Design the tray that hangs under a toy quadcopter's belly and holds its camera and video board. Datum: the ground under the craft's centre; x left, y to the tail, z up.

- Belly: flat at z 4.5, 21.4 wide, y -13.7 to 19.5, with a 1.05 floor on which the battery cell lies. Pilots for 1.4 x 5 screws, 4.6 deep, at (2.4, -14.4) and (0, 17.2), the front one in a 3.0 boss that comes down to z 4.5 ahead of the belly, inside the camera's box; 1.3 holes through the floor at (8.9, 11) and (-8.9, -11).
- Body screws at (±8.3, 17.2), heads 2.7, must stay reachable.
- Video board: 15 x 21, 1.8 high with its plug, on 0.5 tape, centred at y 2. It gives off 0.74 W.
- Camera: block 5.8 x 1.3 x 4.8, front at y -18.4; 4.4 barrel at z 5.6, reaching y -21.2.
- A cap closes the camera from z 5.6 up, with a 1.1 peg, 1.3 long, at (-3.4, -15.6).
- Folded feet begin at y -21.9.

It meets the floor in hard landings. 200,000 a year.

There are only 4.5 mm between belly and ground. The tray's underside is at z 1.0, which leaves 1 mm of ground clearance, and its 1.05 floor leaves 2.45 inside for tape, board and plug.

At the nose the tray steps up into half a box, 10.3 wide, split at the lens axis. The camera can then be laid in from above, with its barrel in a half bore of 4.5. A half ring 6.8 across protects the lens and ends at y -21.3, 0.6 short of the folded feet.

Two pegs locate the tray and two screws hold it, their heads sunk in wells. Two more holes, 3.1 across, lead to the rear body screws. Ten slots, 2 wide, under the edges and ends of the video board let its heat out.

ABS, injection moulded: everything draws up or down, since the lens bore is split at its widest.

The model, in build123d:

```python
"""Camera tray."""

import math
from functools import cache
from build123d import *

WALL, DRAFT = 1.05, 1  # ABS mouldings: the thinnest wall that fills
SLIP = 0.1
CLEAR_D = 1.6
WELL_D = 3.0
SEAT = 1.0
TOWER_D = WELL_D + 2 * WALL
PEG_D, PEG_L = 1.1, 1.3
SHELL_SCREWS = [(s * 8.3, y) for y in (-15.9, 17.2) for s in (1, -1)]
TRAY_SCREWS = [(2.4, -14.4), (0, 17.2)]  # both clear of the cell's bay
BAND_Z = 9.1
BELLY_Z = 4.5
TRAY_Z = 1.0
BELLY_HALF, BELLY_FRONT, BELLY_REAR, BELLY_R = 10.8, -13.8, 19.6, 1.2
LENS_Z, LENS_D, BEZEL_D, BEZEL_Y = 5.6, 4.4, 6.8, -21.3
CAMERA_W, CAMERA_Y, CAMERA_Z = 10.3, -19.5, 2.1
CAP_PEGS = [(-3.4, -15.6)]
CAP_BOSS_D = 3.0
TRAY_PEGS = [(8.9, 11), (-8.9, -11)]
VENT_X, VENT_Y, VENT_L, VENT_W, VENT_BAR, END_VENT_L = 7.6, 0.6, 4.8, 2, 1.2, 10
END_VENT_PITCH = 15.2
BOARD_POST_D = 2.2
VIDEO_Y = 2.0


def level(z):
    return Plane.XY.offset(z)


def across(y):
    """The plane across the craft at y: x to the craft's left, z up, its normal to the nose."""
    return Plane.XZ.offset(-y)


def posts(places, d, start, end, draft=DRAFT):
    """Upright bosses or core pins, d across at the height start and narrowing with draft to the height end."""
    length = abs(end - start)
    way = (0, 0, math.copysign(1, end - start))
    tip = d / 2 - length * math.tan(math.radians(draft))
    return [Solid.make_cone(d / 2, tip, length, Plane((x, y, start), z_dir=way)) if draft else Solid.make_cylinder(d / 2, length, Plane((x, y, start), z_dir=way)) for x, y in places]


def wells(places, bottom, seat):
    """Wells for screw heads, and the clearance holes above them."""
    return posts(places, WELL_D + 0.1, bottom, seat, 0.6) + posts(places, CLEAR_D, seat, seat + SEAT, 0)


def belly_box(bottom, top, inset=0.0):
    """A length of the drafted box that belly and tray share."""
    with BuildPart() as p:
        inset += (BAND_Z - top) * math.tan(math.radians(DRAFT))
        with BuildSketch(level(top)):
            with Locations((0, (BELLY_FRONT + BELLY_REAR) / 2)):
                RectangleRounded(2 * (BELLY_HALF - inset), BELLY_REAR - BELLY_FRONT - 2 * inset, max(BELLY_R - inset, 0.4))
        extrude(amount=bottom - top, taper=DRAFT)
    return p.part


def camera_box(end, inset=0.0, rear=BELLY_FRONT):
    """Half of the camera's box, from the lens's height to the height end; with an inset, the room in it."""
    with BuildPart() as p:
        with BuildSketch(level(LENS_Z)):
            with Locations((0, (CAMERA_Y + inset + rear + 1) / 2)):
                RectangleRounded(CAMERA_W - 2 * inset, rear + 1 - CAMERA_Y - inset, 0.4)
        extrude(amount=end - LENS_Z, taper=DRAFT)
        split(bisect_by=across(rear))
    return p.part


def barrel(d, front, rear):
    return Solid.make_cylinder(d / 2, rear - front, Plane((0, front, LENS_Z), z_dir=(0, 1, 0)))


def bezel(keep):
    with BuildPart() as p:
        add(barrel(BEZEL_D, BEZEL_Y, CAMERA_Y + 0.3))
        fillet(p.edges().filter_by(GeomType.CIRCLE).sort_by(Axis.Y)[0], 0.2)
        split(bisect_by=level(LENS_Z), keep=keep)
    return p.part


@cache
def make_camera_tray():
    floor = TRAY_Z + WALL
    with BuildPart() as room:
        add([belly_box(floor, BELLY_Z, WALL), camera_box(CAMERA_Z + WALL, WALL, BELLY_FRONT + 1.5)])
        # Screw towers and posts of the pegs; the front tower and the cap's boss back the camera
        add(posts(TRAY_SCREWS, TOWER_D + 0.1, TRAY_Z, BELLY_Z) + posts(TRAY_PEGS, BOARD_POST_D, TRAY_Z, LENS_Z), mode=Mode.SUBTRACT)
        add(posts(CAP_PEGS, CAP_BOSS_D + 0.15, CAMERA_Z, LENS_Z + 1, 0.6), mode=Mode.SUBTRACT)
        with BuildSketch(level(TRAY_Z)):
            with Locations([(x + math.copysign(1.5, x), y + 1.5) for x, y in SHELL_SCREWS[2:]]):
                Rectangle(3.6, 3.6)
        extrude(amount=LENS_Z - TRAY_Z, taper=DRAFT, mode=Mode.SUBTRACT)
    with BuildPart() as p:
        add([belly_box(TRAY_Z, BELLY_Z), camera_box(CAMERA_Z), bezel(Keep.BOTTOM)])
        add(camera_box(CAMERA_Z, rear=BELLY_FRONT + 0.5).split(level(BELLY_Z), keep=Keep.BOTTOM))
        add([room.part, barrel(LENS_D + SLIP, BEZEL_Y, CAMERA_Y + WALL + 0.1)], mode=Mode.SUBTRACT)
        add(posts(TRAY_PEGS, PEG_D, BELLY_Z, BELLY_Z + WALL - 0.1, 5))
        add(wells(TRAY_SCREWS, TRAY_Z, BELLY_Z - SEAT) + posts(CAP_PEGS, PEG_D + SLIP / 2, LENS_Z, LENS_Z - PEG_L - 0.4, 0), mode=Mode.SUBTRACT)
        # Ways to the body's rear screws, so that the cell is changed with the tray on
        add(posts(SHELL_SCREWS[2:], WELL_D + 0.1, TRAY_Z, BELLY_Z, 0.6), mode=Mode.SUBTRACT)
        # Vents of the video module
        with BuildSketch(level(TRAY_Z)):
            with Locations((0, VENT_Y)), GridLocations(2 * VENT_X, VENT_L + VENT_BAR, 2, 3):
                SlotOverall(VENT_L, VENT_W, rotation=90)
            with Locations((0, VIDEO_Y)), GridLocations(0, END_VENT_PITCH, 1, 2), GridLocations(0, VENT_W + VENT_BAR, 1, 2):
                SlotOverall(END_VENT_L, VENT_W)
        extrude(amount=WALL, mode=Mode.SUBTRACT)
    return p.part


result = make_camera_tray()
```
